A bleed valve in an air line at 40 kPa needs its moving needle, 20,000 a year. All heights start at the edge of the 1 mm orifice that it must close, which lies at the bottom of a 118 degree cone. Above the cone the hole is 2.9 mm wide and becomes an M3.5 x 0.6 thread from 1.6 to 8.8 mm; a 1 mm vent leaves it sideways at 2.5 mm and must stay open to the air. A brass finger knob sits on the needle's top. With the valve shut, the knob's crown reaches from 9.3 to 12.0 mm and has a 4.0 mm through hole. Two turns open the valve, and it must stay as set when let go.

Point, thread and head are cut in one chucking from C360 brass, so the point runs true to the thread.

The point is 116 degrees, 2 degrees sharper than the seat. It therefore touches first on the orifice's edge, a narrow line that seals with little torque, and if forced it beds on the whole cone. A 0.4 mm flat ends it.

Next to the vent the stem is 2.2 mm thick, which leaves 0.35 mm all round for the air. The thread starts 3.4 mm above the orifice. It engages over 4.7 mm when shut, up to the relief under the head, and over 4.2 mm after two turns. Its lead angle is only about 3.5 degrees, so friction keeps the setting.

The head is 2.7 mm long, as thick as the knob's crown. A straight knurl of 4.08 mm bites into the 4.0 mm hole and carries the torque. The needle is pressed in from above, chamfered edge of the head first, until it is flush with the crown.

CAD program (OpenSCAD, mm):

```openscad
// Needle, point down. The orifice's edge, where the brief's heights start, is at z = 1 (SEAT_AT).

$fn = 96;

EDGE = 0.3;
DRILL_POINT = 118;
KNOB_AT = 4.5;
KNOB_L = 8.5;
ORIFICE = 1;
SEAT_AT = 1;  // the point seals on the orifice's edge, and bears on the whole cone if forced
KNOB_DEPTH = 5.8;
NEEDLE_THREAD = 3.5;
NEEDLE_PITCH = 0.6;
THREAD_AT = 4.4;
STEM_D = 2.2;
TIP_D = 0.4;
POINT_ANGLE = DRILL_POINT - 2;
HEAD_D = 4.08;

// A male thread as [radius, z], from its chamfered tip to the relief at its shoulder.
function stud(thread, pitch, tip, shoulder) =
    let (
        way = shoulder > tip ? 1 : -1,
        depth = 0.65 * pitch,
        crest = thread / 2,
        root = thread / 2 - depth,
        relief = shoulder - way * 2 * pitch
    )
    [[root, tip], [crest, tip + way * depth], [crest, relief - way * depth], [root, relief], [root, shoulder]];

// The height at which the point has diameter d.
function point_z(d) = SEAT_AT + (d - ORIFICE) / 2 / tan(POINT_ANGLE / 2);

tip = point_z(TIP_D);
cone = point_z(STEM_D);
head = KNOB_AT + KNOB_DEPTH;
top = KNOB_AT + KNOB_L;

needle = concat(
    [[0, tip], [TIP_D / 2, tip], [STEM_D / 2, cone], [STEM_D / 2, THREAD_AT]],
    stud(NEEDLE_THREAD, NEEDLE_PITCH, THREAD_AT, head)
);

// the head's straight knurl is drawn plain
knob = [[HEAD_D / 2 - EDGE, head], [HEAD_D / 2, head + EDGE], [HEAD_D / 2, top], [0, top]];

rotate_extrude()
    polygon(concat(needle, knob));
```
